This part closes the rear of a current transformer's housing and takes one busbar clamp screw. Measure y rearward from the seam, z from the base.
- Front housing part: rebate 0.75 wide, 1 deep along the seam's inner edge. Its window tube, 1.2 thick, ends at y = 7.4; axis z = 31.5, 0.15 clear of bars 30x10, 25x12, 20x20, both ways, and open 25.7 round for a cable.
- Coil round the tube: bore 38.2, outside 55.6, end at y = 6.3, foam to 7.5.
- Bar to coil: at least 14 mm over surfaces, at 1.2 kV.
- Terminal noses at x = ±23.3, 7.2 wide, z = 55.7 to 75.5, reaching y = 10. The terminals' tops, as wide, stand in the roof up to z = 78.3 and reach y = 4.
- On top: rating label 23 wide, reaching y = 4.2; wire-sealed cover in grooves at x = ±16.6.
- Thread-forming screw 4 x 34 at x = 0, y = 13; 450 N upward; head sinks to z = 62.9, 7 mm tip cap rises to 53.2.
- Rail hooks: x = ±19.1, 11.8 wide, z = 2.9 to 4, tips at y = 7.
- One press stroke must close it and tie both faces together.
- 100,000 a year, -5 to 50 °C.

Two joints have to close at once: the rim and the end of the window tube. Both are ultrasonic welds, so both housing parts are injection moulded in the same plastic, flame-retardant polycarbonate.

At the rim a tongue 0.6 thick and 1 high drops into the rebate with 0.15 mm of play. A 0.3 mm ridge on its tip melts. A second ridge, 0.4 high, bridges the 0.1 gap to the tube's end and melts there; this weld ties the faces together against the screws.

A collar 12 mm long laps the tube. The path from bar to coil is then 1.2 + 11.9 + 1.7 = 14.8 mm, even if the weld leaks. The collar is 1 mm thick, which still passes inside the coil's bore, and its tip is tapered to enter.

The window opening is 0.15 mm larger all round than the tube's, so a small offset at the seam cannot narrow the way for the bar.

The model, in FreeCAD:

```python
"""Cover shell. The rear shell, drawn facing the front; its collar laps the tube's end.

The shell is drawn turned half round: the seam lies at y = -8.5, and the brief's rearward y runs toward -y,
which is called the front below. Heights are the brief's.
"""

from math import radians, tan
import FreeCAD as App
import Part
from FreeCAD import Vector

DRAFT, PLAY = 0.6, 0.1
WIDTH, TOP, FACE, WALL, SEAM = 60, 78.4, 16.5, 1.5, 8.5
CORNER_R, EDGE_R, THIN_WALL = 1.5, 0.8, 1.1
TONGUE_T, REBATE_T, REBATE_H, MELT, TUBE_T, COLLAR_T, COLLAR_L = 0.6, 0.75, 1, 0.3, 1.2, 1, 12  # joints between the shells
RIDGE_TIP, RIDGE_ANGLE = 0.2, 30  # energy director under the tube's end
ARCH_W, ARCH_TOP, ARCH_BEVEL_Z, ARCH_RIM_Y, BED_Y, BED_DEPTH = 31, 80.9, 76.9, 13.8, 13, 0.4
GROOVE_X, GROOVE_W, GROOVE_Y, GROOVE_Z, SEAL_D, SEAL_Z = 16.6, 3.4, 15, 73.6, 1.6, 75.2
AXIS_Z, DISC_D, DISC_H = 31.5, 57, 1
BARS, CABLE_D, MOUTH, STEP_R = [(30.3, 10.3), (25.3, 12.3), (20.3, 20.3)], 25.7, 0.6, 0.3  # CT window for bar 30x10
RIB_PITCH, RIB_W, RIB_DEPTH, RIB_FIELDS = 1.25, 0.8, 0.3, [(6.3, 14), (39.2, 13)]
PANEL_Z, PANEL_W, PANEL_TOP_W, PANEL_DEPTH = 64.6, 24.4, 30.6, 0.4
MARK_X, MARK_Z, MARK_H, MARK_RIM, FIELD_DEPTH = 12, 60.4, 6.7, 0.6, 0.2
DISC_FIELDS = [(-14.3, 15.3, 8.2, 5.2), (15, 15.3, 11.2, 5.2), (0, 9.2, 18.6, 6)]  # x, z, width, height
SLOT_X, SLOT_W, SLOT_H, SLOT_DEPTH, LEDGE_Z, LEDGE_TOP, LEDGE_R = 20.3, 15.4, 1.4, 5.5, 1.2, 2.8, 0.15
PARTITION_Z = 58
BAY_W = 7.8
ROOT_R = 0.4
LEDGE_RAMP = 0.6
LEDGE_RISE = 1.3
INNER = FACE - WALL
FLOOR = INNER + DISC_H
SCREW_Y, BOSS_W, BOSS_R, BOSS_Y, BOSS_Z, BOSS_TOP = 21.5, 11, 5, 26, 52.2, 75.3
NECK_Z, NECK_H, NECK_DEPTH, BOSS_EDGE, WELL_D, GUSSET_H = 53.9, 1.3, 0.8, 0.5, 6.6, 1.3
SEAT_Z, PILOT_D, LEAD_IN, RECESS_D, CAP_RECESS = 62.9, 3.4, 1, 7.4, 1
SCREW_D = 4
TERM_X = 23.3
TERM_Z = 61.1
TERM_W = 7.2
TERM_TOP_Y = 12.5
NOSE_LOW = -5.4
NOSE_HIGH = 14.4
LABEL_R = 1
ARCH_R = ((ARCH_W / 2) ** 2 + (ARCH_TOP - TOP) ** 2) / (2 * (ARCH_TOP - TOP))
BED_R = ARCH_R - BED_DEPTH

# The inside of the housing at the seam
ROOM_SIDE, ROOM_STEP = WIDTH / 2 - WALL, SLOT_X - SLOT_W / 2 - WALL
ROOM_ARCH_X, ROOM_RISE = GROOVE_X - GROOVE_W / 2 - WALL, ARCH_TOP - BED_DEPTH - TOP
ROOM_R = (ROOM_ARCH_X ** 2 + ROOM_RISE ** 2) / (2 * ROOM_RISE)
ROOM_ARCH_Z = ARCH_TOP - BED_DEPTH - WALL - ROOM_R  # centre of the arch


def at(y):
    """A plane across the window's axis that faces the front."""
    return App.Placement(Vector(0, y, 0), App.Rotation(Vector(1, 0, 0), 90))


def level(z):
    """A horizontal plane that faces up."""
    return App.Placement(Vector(0, 0, z), App.Rotation())


def rectangle(x, low, width, height, *radius):
    """Corners of a rectangle that stands on its low side, centred on x."""
    left, right, high = x - width / 2, x + width / 2, low + height
    return [(left, low, *radius), (right, low, *radius), (right, high, *radius), (left, high, *radius)]


def mirrored(half):
    """Closes the right half of an outline with its mirror image."""
    return half + [(-x, y) for x, y in reversed(half)]


def section(corners, inset, height):
    """The outline with its sides moved in. Corners run counterclockwise: x, y and, if round, the radius."""
    points = [Vector(corner[0], corner[1], height) for corner in corners]
    count = len(points)
    bends = []
    for i, corner in enumerate(corners):
        before = (points[i] - points[i - 1]).normalize()
        after = (points[(i + 1) % count] - points[i]).normalize()
        normal_1 = Vector(-before.y, before.x, 0)
        normal_2 = Vector(-after.y, after.x, 0)
        inward = (normal_1 + normal_2) * (1 / (1 + before.dot(after)))
        point = points[i] + inward * inset
        if len(corner) == 3:
            r = corner[2] - inset
            centre = point + inward * r
            middle = centre - Vector(inward).normalize() * r
            bends.append([centre - normal_1 * r, middle, centre - normal_2 * r])
        else:
            bends.append([point])
    edges = []
    for i, bend in enumerate(bends):
        if len(bend) == 3:
            edges.append(Part.Arc(*bend).toShape())
        edges.append(Part.LineSegment(bend[-1], bends[(i + 1) % count][0]).toShape())
    return Part.Wire(edges)


def drafted(corners, plane, amount, angle=DRAFT):
    """Extrudes the outline from the plane, with walls that lean in by the angle."""
    lean = abs(amount) * tan(radians(angle))
    prism = Part.makeLoft([section(corners, 0, 0), section(corners, lean, amount)], True, True)
    return prism.transformed(plane.toMatrix())


def drafted_disc(radius, y, plane, amount, angle=DRAFT):
    """Extrudes a circle from the plane, with a wall that leans in by the angle."""
    lean = abs(amount) * tan(radians(angle))
    base, axis = Vector(0, y, 0), Vector(0, 0, amount)
    if lean:
        disc = Part.makeCone(radius, radius - lean, abs(amount), base, axis)
    else:
        disc = Part.makeCylinder(radius, abs(amount), base, axis)
    return disc.transformed(plane.toMatrix())


def bar(points, x, length):
    """A prism along x, from its y, z corners."""
    outline = Part.makePolygon([Vector(x, y, z) for y, z in points + points[:1]])
    return Part.Face(outline).extrude(Vector(length, 0, 0))


def window_prism(y, length, grow, flare=DRAFT):
    """The stepped window, larger by grow all round, widening from y toward the front."""
    prisms = []
    for w, h in sorted({*BARS, *[b[::-1] for b in BARS]}):
        corners = rectangle(0, AXIS_Z - h / 2 - grow, w + 2 * grow, h + 2 * grow, grow + STEP_R)
        prisms.append(drafted(corners, at(y), length, -flare))
    cable = drafted_disc(CABLE_D / 2 + grow, AXIS_Z, at(y), length, -flare)
    return cable.multiFuse(prisms).removeSplitter()


def window_mouth(length, grow):
    """The chamfer at the face of a window that has widened over this length."""
    return window_prism(MOUTH + PLAY - FACE - DISC_H, MOUTH + PLAY, grow + length * tan(radians(DRAFT)) - PLAY, 45)


def arch_bevel():
    """The wedge that slopes the arch's end back from the face."""
    return bar([(-FACE, ARCH_BEVEL_Z), (-ARCH_RIM_Y, ARCH_TOP + PLAY), (-FACE, ARCH_TOP + PLAY)], -ARCH_W / 2, ARCH_W)


def joint_band(plane, amount, thickness, angle):
    """The weld joint's track along the base, the sides and the arch."""
    end = TOP - BAY_W
    track = drafted(mirrored([
        (ROOM_STEP + thickness, WALL - thickness), (ROOM_STEP + thickness, LEDGE_TOP - thickness),
        (ROOM_SIDE + thickness, LEDGE_TOP - thickness), (ROOM_SIDE + thickness, end),
        (ROOM_SIDE, end), (ROOM_SIDE, LEDGE_TOP), (ROOM_STEP, LEDGE_TOP), (ROOM_STEP, WALL),
    ]), plane, amount, angle)
    ring = drafted_disc(ROOM_R + thickness, ROOM_ARCH_Z, plane, amount, angle)
    ring = ring.cut(drafted_disc(ROOM_R, ROOM_ARCH_Z, plane, amount, -angle))
    column = drafted(rectangle(0, end, 2 * TERM_X - 3 * BAY_W, 2 * BAY_W), plane, amount, angle)
    return [track, ring.common(column)]


def shell_room(seam):
    """What is hollow in a shell, from the seam to the inside of its face."""
    outer, low = TERM_X - BAY_W / 2, GROOVE_Z - WALL
    # Partitions shut the open sides of the terminals
    room = drafted(mirrored([
        (ROOM_STEP, WALL), (ROOM_STEP, LEDGE_TOP), (ROOM_SIDE, LEDGE_TOP), (ROOM_SIDE, TOP - WALL),
        (outer, TOP - WALL), (outer, PARTITION_Z), (outer - THIN_WALL, PARTITION_Z), (outer - THIN_WALL, low),
    ]), at(seam), seam + INNER)
    room = room.makeFillet(ROOT_R, [e for e in room.Edges
                                    if abs(e.CenterOfMass.y + INNER) < 1e-4 and e.CenterOfMass.z < BOSS_Z])
    # The room under the arch
    column = drafted(rectangle(0, PARTITION_Z, 2 * ROOM_ARCH_X, ARCH_TOP - PARTITION_Z), at(seam), seam + INNER)
    hollows = [column.common(drafted_disc(ROOM_R, ROOM_ARCH_Z, at(seam), seam + INNER))]
    # Openings for the terminals' tops
    for x in (-TERM_X, TERM_X):
        hollows.append(drafted(rectangle(x, TOP - 2 * WALL, BAY_W, 4 * WALL), at(seam), seam + TERM_TOP_Y + PLAY))
    room = room.multiFuse(hollows).removeSplitter()
    # Walls round the base slots and behind the arch's bevel
    walls = [arch_bevel().translated(Vector(0, WALL, -WALL / 2))]
    for x in (-SLOT_X - WALL / 2, SLOT_X + WALL / 2):
        corners = rectangle(x, 0, SLOT_W + 2.5 * WALL, LEDGE_TOP + SLOT_H + THIN_WALL)
        walls.append(drafted(corners, at(-INNER), -SLOT_DEPTH))
    room = room.cut(walls)
    # Hollows behind the disc and the boss
    hollows = [drafted_disc(DISC_D / 2 - EDGE_R, AXIS_Z, at(-INNER), DISC_H, 45)]
    for width, high, depth in ((BOSS_W - 2 * WALL, BOSS_TOP, WALL), (WELL_D, SEAT_Z, 2 * WALL)):
        corners = rectangle(0, NECK_Z + NECK_H, width, high - WALL - NECK_Z - NECK_H)
        hollows.append(drafted(corners, at(-INNER), depth, 3))
    return room.multiFuse(hollows).removeSplitter()


def shell(seam):
    """What both shells share: walls, face, disc, terminal openings and screw boss."""
    body = drafted([(-WIDTH / 2, 0), (WIDTH / 2, 0), (WIDTH / 2, TOP, CORNER_R), (-WIDTH / 2, TOP, CORNER_R)],
                   at(seam), seam + FACE)
    body = body.makeFillet(EDGE_R, [e for e in body.Edges
                                    if abs(e.CenterOfMass.y + FACE) < 1e-4 and e.CenterOfMass.z > WALL])
    # The arch stops behind the rounded rim, where the bevel has already cut it off
    length = seam + FACE - EDGE_R - PLAY
    arch = drafted_disc(ARCH_R, ARCH_TOP - ARCH_R, at(seam), length)
    arch = arch.common(Part.makeBox(2 * GROOVE_X, length, 4 * WALL, Vector(-GROOVE_X, seam - length, TOP - WALL)))
    body = body.fuse(arch).removeSplitter().cut(arch_bevel())
    # Base: a ledge and a slot on each side take the rail clip's hooks
    tools = []
    for x in (-SLOT_X, SLOT_X):
        tools.append(drafted(rectangle(x, -LEDGE_Z, SLOT_W - 4 * PLAY, 2 * LEDGE_Z), at(seam), seam + FACE, -DRAFT))
        tools.append(drafted(rectangle(x, LEDGE_TOP, SLOT_W, SLOT_H), at(-FACE), -SLOT_DEPTH))
    body = body.cut(tools)
    noses = [e for e in body.Edges
             if abs(e.CenterOfMass.y + FACE) < 1e-4 and abs(e.CenterOfMass.z - LEDGE_TOP) < PLAY]
    body = body.makeFillet(LEDGE_R, noses)
    # A ramp under each ledge spreads the clip's catches
    tools = []
    for x in (-SLOT_X, SLOT_X):
        tools.append(bar([(-FACE, LEDGE_Z), (LEDGE_RAMP - FACE, LEDGE_Z), (-FACE, LEDGE_Z + LEDGE_RISE)],
                         x - SLOT_W / 2 + 2 * PLAY, SLOT_W - 4 * PLAY))
    # Ribs, the panel behind the boss, and the fields beside the terminals
    for low, count in RIB_FIELDS:
        for i in range(count):
            z = low + i * RIB_PITCH
            tools.append(bar([(-FACE, z - RIB_W / 2), (RIB_DEPTH - FACE, z), (-FACE, z + RIB_W / 2)], -WIDTH / 2, WIDTH))
    tools.append(drafted([(-PANEL_W / 2, PANEL_Z), (PANEL_W / 2, PANEL_Z), (PANEL_TOP_W / 2, TOP), (-PANEL_TOP_W / 2, TOP)],
                         at(-FACE), -PANEL_DEPTH, 45))
    end, rim = MARK_X + MARK_H / 2, TERM_W / 2 + MARK_RIM
    for x in (-end, end):
        tools.append(Part.makeCylinder(MARK_H / 2, FIELD_DEPTH, Vector(x, -FACE, MARK_Z), Vector(0, 1, 0)))
    for near, far in ((end, TERM_X - rim), (TERM_X + rim, WIDTH / 2)):
        for x in (near, -far):
            tools.append(Part.makeBox(far - near, FIELD_DEPTH, MARK_H, Vector(x, -FACE, MARK_Z - MARK_H / 2)))
    body = body.cut(tools)
    # Disc with its three fields
    disc = drafted_disc(DISC_D / 2, AXIS_Z, at(RIB_DEPTH - FACE), RIB_DEPTH + DISC_H, 3)
    disc = disc.makeFillet(EDGE_R, [e for e in disc.Edges if abs(e.CenterOfMass.y + FACE + DISC_H) < 1e-4])
    disc = disc.cut([drafted(rectangle(x, z - h / 2, w, h, LABEL_R), at(-FACE - DISC_H), -FIELD_DEPTH, 0)
                     for x, z, w, h in DISC_FIELDS])
    # Screw boss: collar, neck and barrel, on two gussets
    parts = [disc]
    for low, high, inset in ((BOSS_Z, NECK_Z, 0), (NECK_Z, NECK_Z + NECK_H, NECK_DEPTH), (NECK_Z + NECK_H, BOSS_TOP, 0)):
        tier = drafted(rectangle(0, low - inset, BOSS_W - 2 * inset, high - low + 2 * inset),
                       at(PANEL_DEPTH - FACE), BOSS_Y - inset - FACE + PANEL_DEPTH)
        tier = tier.makeFillet(BOSS_R - inset, [e for e in tier.Edges
                                                if abs(e.CenterOfMass.y + BOSS_Y - inset) < 1e-4
                                                and abs(e.CenterOfMass.x) > 1])
        if not inset:
            top = max(tier.Faces, key=lambda f: f.CenterOfMass.z)
            tier = tier.makeFillet(BOSS_EDGE, top.Edges)
        parts.append(tier)
    for x in (2 * PLAY - BOSS_W / 2, BOSS_W / 2 - 2 * PLAY - THIN_WALL):
        parts.append(bar([(-SCREW_Y, BOSS_Z), (-FACE - DISC_H, BOSS_Z - GUSSET_H), (-FACE - DISC_H, BOSS_Z)], x, THIN_WALL))
    body = body.multiFuse(parts).removeSplitter()
    body = body.cut([
        drafted_disc(WELL_D / 2, -SCREW_Y, level(SEAT_Z), BOSS_TOP - SEAT_Z, -DRAFT),
        Part.makeCone(PILOT_D / 2, SCREW_D / 2 + PLAY, LEAD_IN, Vector(0, -SCREW_Y, SEAT_Z - LEAD_IN)),
        Part.makeCylinder(PILOT_D / 2, SEAT_Z - LEAD_IN - BOSS_Z, Vector(0, -SCREW_Y, BOSS_Z)),
        Part.makeCylinder(RECESS_D / 2, CAP_RECESS, Vector(0, -SCREW_Y, BOSS_Z)),
    ])
    # Top: the label's bed, and grooves and wire holes for a sealing cover
    bed = Part.makeBox(2 * GROOVE_X, seam + BED_Y, ARCH_R + WALL, Vector(-GROOVE_X, -BED_Y, ARCH_TOP - ARCH_R))
    body = body.cut(bed.cut(drafted_disc(BED_R, ARCH_TOP - ARCH_R, at(seam), seam + BED_Y, 0)))
    tools = []
    for x in (-GROOVE_X, GROOVE_X):
        tools.append(drafted(rectangle(x, -GROOVE_Y, GROOVE_W, 2 * GROOVE_Y), level(ARCH_TOP), GROOVE_Z - ARCH_TOP, 1))
        tools.append(Part.makeCylinder(SEAL_D / 2, 2 * WALL, Vector(x, -FACE, SEAL_Z), Vector(0, 1, 0)))
    body = body.cut(tools)
    body = body.cut(shell_room(seam))
    # Openings for the terminals' noses
    body = body.cut([drafted(rectangle(x, TERM_Z + NOSE_LOW, TERM_W + 2 * PLAY, NOSE_HIGH - NOSE_LOW + 2 * PLAY),
                             at(-INNER), WALL, -DRAFT) for x in (-TERM_X, TERM_X)])
    return body.removeSplitter()


shift, tip = REBATE_T - TONGUE_T, COLLAR_L - FLOOR
gap = TUBE_T + COLLAR_L * tan(radians(DRAFT)) + shift
cover = shell(-SEAM)
cover = cover.multiFuse([
    window_prism(tip - LEAD_IN, COLLAR_L - LEAD_IN, gap + COLLAR_T),
    window_prism(tip, LEAD_IN, gap + COLLAR_T / 2, 25),
]).removeSplitter()
cover = cover.cut(window_prism(tip, COLLAR_L, gap, -DRAFT))
# The opening is wider by the seam's play, so that the tube alone sizes the window
cover = cover.cut(window_prism(-FLOOR, WALL, shift))
cover = cover.cut(window_mouth(WALL - MOUTH, shift))
# The tongue sets the shells to each other
cover = cover.multiFuse(joint_band(at(-SEAM), -REBATE_H, TONGUE_T, 0)).removeSplitter()
# The energy director on the tongue's tip melts into the rebate's floor
cover = cover.multiFuse(joint_band(at(REBATE_H - SEAM), -MELT, TONGUE_T, 35)).removeSplitter()
# A second one melts into the tube's end, which ties the two faces together against the screws' pull
height, track = PLAY + MELT, (shift + TUBE_T) / 2
ridge = window_prism(height - FLOOR, height, track + RIDGE_TIP / 2, RIDGE_ANGLE)
ridge = ridge.cut(window_prism(height - FLOOR, height, track - RIDGE_TIP / 2, -RIDGE_ANGLE))
cover = cover.fuse(ridge).removeSplitter()

result = cover
Part.show(result)
```
